Inside a meter's terminal block, this part carries 10 A continuously from a rear terminal stud to a spring contact. Take the stud's axis and its front shoulder face as datum. A 3.5 mm tenon stands forward from that face and is riveted over to a 5.3 mm head. The contact is clamped by an M3 screw on a 5 mm brass insert, whose axis is 109.5 mm ahead of the face. The insert's flat top lies 8.9 mm below the axis of an upper-row stud, or 7.1 mm above that of a lower-row stud. The contact, 8 mm wide, is clamped on top of your part. Phenolic walls leave a lane 9.9 mm wide. Between 26 and 36 mm ahead of the face, a post comes within 2.75 mm of the lane's centre line, on either side. We need 16,000 a year, half for each row.

One part can serve both rows if it is turned over for the lower one. The insert heights differ by 8.9 - 7.1 = 1.8 mm, so a 1.8 mm strip has its middle 8 mm from either stud's axis. That settles the thickness.

It is stamped from brass, bent once at a 1.5 mm inside radius, and tinned for the clamped joints. The neck is 5 mm wide, which leaves 0.25 mm to the post. Its 9 mm² carry 10 A at 1.1 A/mm², and it is the smallest section in the part.

Both ends widen to 9 mm within the 9.9 mm lane. The upright pad is 9 mm square, with a 3.6 mm hole for the tenon, and gives the riveted head a full seat. The front pad is 14 mm long with a 3.4 mm hole for the M3 screw.

The model, in FreeCAD:

```python
"""Link, as it lies for the upper row.

y = 0 is the stud's shoulder face, with +y forward. z = 0 is the strip's middle, 8 below the stud's axis.
ROW_Z, LINK_Y, LINK_Z and ROOT_Y are places in the meter's case.
"""

import math

import FreeCAD as App
import Part
from FreeCAD import Vector

BEND_R = 1.5
M3_CLEAR = 3.4
ROW_Z = (14, 30)
LINK_Y, LINK_Z, LINK_W, LINK_NECK, LINK_T = 5.5, sum(ROW_Z) / 2, 9, 5, 1.8
TENON_D = 3.5
ROOT_Y = 115
HEEL = 7

rise, reach = ROW_Z[1] - LINK_Z, ROOT_Y - LINK_Y


def point(y, z):
    return Vector(-LINK_NECK / 2, y, z)


def bend(radius):
    y, z = LINK_T + BEND_R, LINK_T / 2 + BEND_R
    d = radius * math.sqrt(0.5)
    return Part.Arc(
        point(y, z - radius), point(y - d, z - d), point(y - radius, z)
    ).toShape()


neck_wire = Part.Wire([
    Part.makeLine(point(reach, -LINK_T / 2), point(LINK_T + BEND_R, -LINK_T / 2)),
    bend(LINK_T + BEND_R),
    Part.makeLine(point(0, LINK_T / 2 + BEND_R), point(0, rise)),
    Part.makeLine(point(0, rise), point(LINK_T, rise)),
    Part.makeLine(point(LINK_T, rise), point(LINK_T, LINK_T / 2 + BEND_R)),
    bend(BEND_R),
    Part.makeLine(point(LINK_T + BEND_R, LINK_T / 2), point(reach, LINK_T / 2)),
    Part.makeLine(point(reach, LINK_T / 2), point(reach, -LINK_T / 2)),
])
neck = Part.Face(neck_wire).extrude(Vector(LINK_NECK, 0, 0))

heel = Part.makeBox(
    LINK_W, 2 * HEEL, LINK_T, Vector(-LINK_W / 2, reach - HEEL, -LINK_T / 2)
)
heel = heel.makeFillet(
    1, [e for e in heel.Edges if abs(e.tangentAt(e.FirstParameter).z) > 0.9]
)

head = Part.makeBox(
    LINK_W, LINK_T, LINK_W, Vector(-LINK_W / 2, 0, rise - LINK_W / 2)
)
head = head.makeFillet(
    1, [e for e in head.Edges if abs(e.tangentAt(e.FirstParameter).y) > 0.9]
)

screw_hole = Part.makeCylinder(M3_CLEAR / 2, 2 * LINK_T, Vector(0, reach, -LINK_T))
tenon_hole = Part.makeCylinder(
    TENON_D / 2 + 0.05, LINK_T, Vector(0, 0, rise), Vector(0, 1, 0)
)

result = neck.fuse(heel).fuse(head).cut(screw_hole).cut(tenon_hole).removeSplitter()
Part.show(result)
```
